- Side walls of the hollow head at a boom's front, which carries a humanoid; head and figure weigh 63 kg.
- Datum: lower boom pin; x toward the tail, z up.
- Hubs, 31.75 mm diameter, at (0, 0) and (0, 54), in a fork 93.2 mm wide; bush flanges add 2 mm a side.
- A bearing deck enters from above: round nose of radius 41.2 mm about x −430, lip resting at z 282 back to x −339. M8 screws each side at (−410, 265), (−364, 265), (−387, 237).
- Back plate: (−338, 287), (−250, 287), (−250, 135), (−190, 93), (−55, 79). Belly plate: (−312, 30), (−230, −32), (−55, −25). Floor plate in the nose: 12.7 mm thick, underside at z 30, back to x −314.
- Side +y: gears reached behind a cover with six M4 screws, 61.5 mm either side of (−340, 154), at heights 0 and ±59.
- Side −y: 25 mm cable port at (−325, 158); M4 clips at (−314, 264) and (−305, 61); hoist hook at (−268, 312).
- Load: 618 N, 0.5 m ahead of the pins.
- One a year.

Both sides and the round nose come from one blank of 3.04 mm mild steel, laser cut flat and rolled through 180°. That saves two long seams at the front, and nearly every hole is placed in one cut.

The inside radius is 41.41 mm, which leaves the deck 0.2 mm a side. Outside the head is 88.9 mm wide, so with the bush flanges it fills 92.9 of the fork's 93.2 mm.

The tongue toward the pins is the slender place. At x −55 the sides are 104 mm deep and carry 618 × 0.445 = 275 N m. Two walls give 2 × 3.04 × 104² / 6 = 10,960 mm³, so 25 MPa. At x 0 they are 96.9 mm deep and carry 618 × 0.5 = 309 N m, but the two 32 mm hub holes leave 2 × 3.04 × (96.9³ / 12 − 2 × (32³ / 12 + 32 × 27²)) / 48.45 = 2,970 mm³. That makes 104 MPa without counting the hubs themselves, under half of mild steel's yield of 235 MPa.

The rim is cut 5 mm lower where the deck's lip rests. The +y side has a 110 × 118 mm opening, large enough for a hand; its M4 holes are drilled and tapped after welding, so heat cannot pull them out of place. The −y side rises into an ear with a 16 mm hole for the hoist.

The part in build123d (millimetres):

```python
"""Head skin, drawn lying on its -y side, which is the near one.

From the brief's datum: x here is -430 - x, y here is z, and z here is y + 44.45.
"""

import math
from build123d import *

THIN = 3.04
CLEAR = {3: 3.4, 4: 4.5, 5: 5.5, 6: 6.6, 8: 9, 10: 11, 12: 13.5}
PIN_GAP = 54
HUB_D, HUB_L = 31.75, 88.9
NOSE_X, HEAD_TOP, HEAD_FLOOR = -430, 287, 30
HEAD_IN = HUB_L - 2 * THIN
HEAD_BACK = [(-338, HEAD_TOP), (-250, HEAD_TOP), (-250, 135), (-190, 93), (-55, 79)]
HEAD_BELLY = [(-312, HEAD_FLOOR), (-230, -32), (-55, -25)]
HEAD_TONGUE = [(22, -20, 20), (22, 74, 20)]
HEAD_PORT = (-325, 158)
HEAD_PORT_D = 25
HEAD_EAR, HEAD_EAR_HOLE, HEAD_LEAD_CLIPS = [(-286, HEAD_TOP), (-286, 330, 16), (-250, 330, 16)], ((-268, 312), 16), [(-314, 264), (-305, 61)]
HATCH = (110, 118)
HATCH_AT = (-340, 154)
HATCH_LAP = 13
DECK_LIP = 5
DECK_BOLTS = [(20, -22), (66, -22), (43, -50)]
UP = Rot(0, 0, 0)


def outline(corners, mode=Mode.ADD):
    """Adds a polygon to the open sketch, with a radius at each corner that names one."""
    face = Face(Wire.make_polygon([c[:2] for c in corners]))
    for x, y, radius in (c for c in corners if len(c) > 2):
        face = face.fillet_2d(radius, [face.vertices().sort_by_distance((x, y, 0))[0]])
    add(face if face.normal_at().Z > 0 else -face, mode=mode)


def drill(points, d, on=UP, depth=None, lead=0.0):
    """Holes in the open part: right through, or to a depth below the face `on`; lead is a chamfer at that face."""
    with Locations([on * Pos(*p) for p in points]):
        if depth:
            Cylinder(d / 2, depth, align=(Align.CENTER, Align.CENTER, Align.MAX), mode=Mode.SUBTRACT)
        else:
            Cylinder(d / 2, 4000, mode=Mode.SUBTRACT)
        if lead:
            Cone(d / 2, d / 2 + lead, lead, align=(Align.CENTER, Align.CENTER, Align.MAX), mode=Mode.SUBTRACT)


def k_factor(radius, t):
    return 0.38 if radius <= t else 0.43 if radius <= 3 * t else 0.5


def allowance(radius, t, angle=90):
    return math.radians(abs(angle)) * (radius + k_factor(radius, t) * t)


def folded(flat, t, bends):
    """A flat blank after the brake. Bends, outermost first: (way to the flange, where the bend starts, angle, inside radius)."""
    solid = Solid.extrude(flat.face(), (0, 0, t))
    for way, start, angle, radius in bends:
        way, zone = Vector(*way), allowance(radius, t, angle)
        axis = Axis(way * start + Vector(0, 0, t + radius if angle > 0 else -radius), way.cross(Vector(0, 0, 1)) * math.copysign(1, angle))
        base = solid.split(Plane(way * start, z_dir=way), Keep.BOTTOM)
        flange = solid.split(Plane(way * (start + zone), z_dir=way), Keep.TOP)
        cut = [f for f in base.faces() if abs(f.center().dot(way) - start) < 1e-4 and f.normal_at().dot(way) > 0.99]
        solid = base.fuse(*(Solid.revolve(f, abs(angle), axis) for f in cut), flange.translate(way * -zone).rotate(axis, abs(angle))).clean().solid()
    return solid


def head_skin_blank():
    """Both sides in one blank, rolled round the nose; its rim is lowered for the deck's lip; the near side has a lifting ear, the far one a hatch."""
    rim = [(NOSE_X, HEAD_TOP - DECK_LIP), (HEAD_BACK[0][0], HEAD_TOP - DECK_LIP), HEAD_BACK[0]]
    rest = [*HEAD_BACK[2:], *HEAD_TONGUE[::-1], *HEAD_BELLY[::-1]]
    nose = allowance(HEAD_IN / 2, THIN, 180)
    near, far = lambda c: (NOSE_X - c[0], *c[1:]), lambda c: (nose + c[0] - NOSE_X, *c[1:])
    cuts = [([at((0, z)) for z in (0, PIN_GAP) for at in (near, far)], HUB_D + 0.25), ([near(HEAD_PORT)], HEAD_PORT_D), ([near(HEAD_EAR_HOLE[0])], HEAD_EAR_HOLE[1]),
            ([near(p) for p in HEAD_LEAD_CLIPS], CLEAR[4]), ([at((NOSE_X + x, HEAD_TOP + z)) for x, z in DECK_BOLTS for at in (near, far)], CLEAR[8])]
    with BuildSketch() as flat:
        outline([near(c) for c in rim[1:] + HEAD_EAR + rest] + [far(c) for c in reversed(rim[1:] + HEAD_BACK[1:2] + rest)])
        for points, d in cuts:
            with Locations(points):
                Circle(d / 2, mode=Mode.SUBTRACT)
        with Locations(far(HATCH_AT)):
            RectangleRounded(*HATCH, 12, mode=Mode.SUBTRACT)
    return flat.sketch, THIN, [((1, 0), 0, 180, HEAD_IN / 2)]


def hatch_screws(x=0, y=0):
    return [(x + i * (HATCH[0] + HATCH_LAP) / 2, y + j * HATCH[1] / 2) for i in (-1, 1) for j in (-1, 0, 1)]


with BuildPart() as skin:
    add(folded(*head_skin_blank()))
    drill(hatch_screws(NOSE_X - HATCH_AT[0], HATCH_AT[1]), 4, Pos(0, 0, HUB_L), THIN)

result = skin.part
```
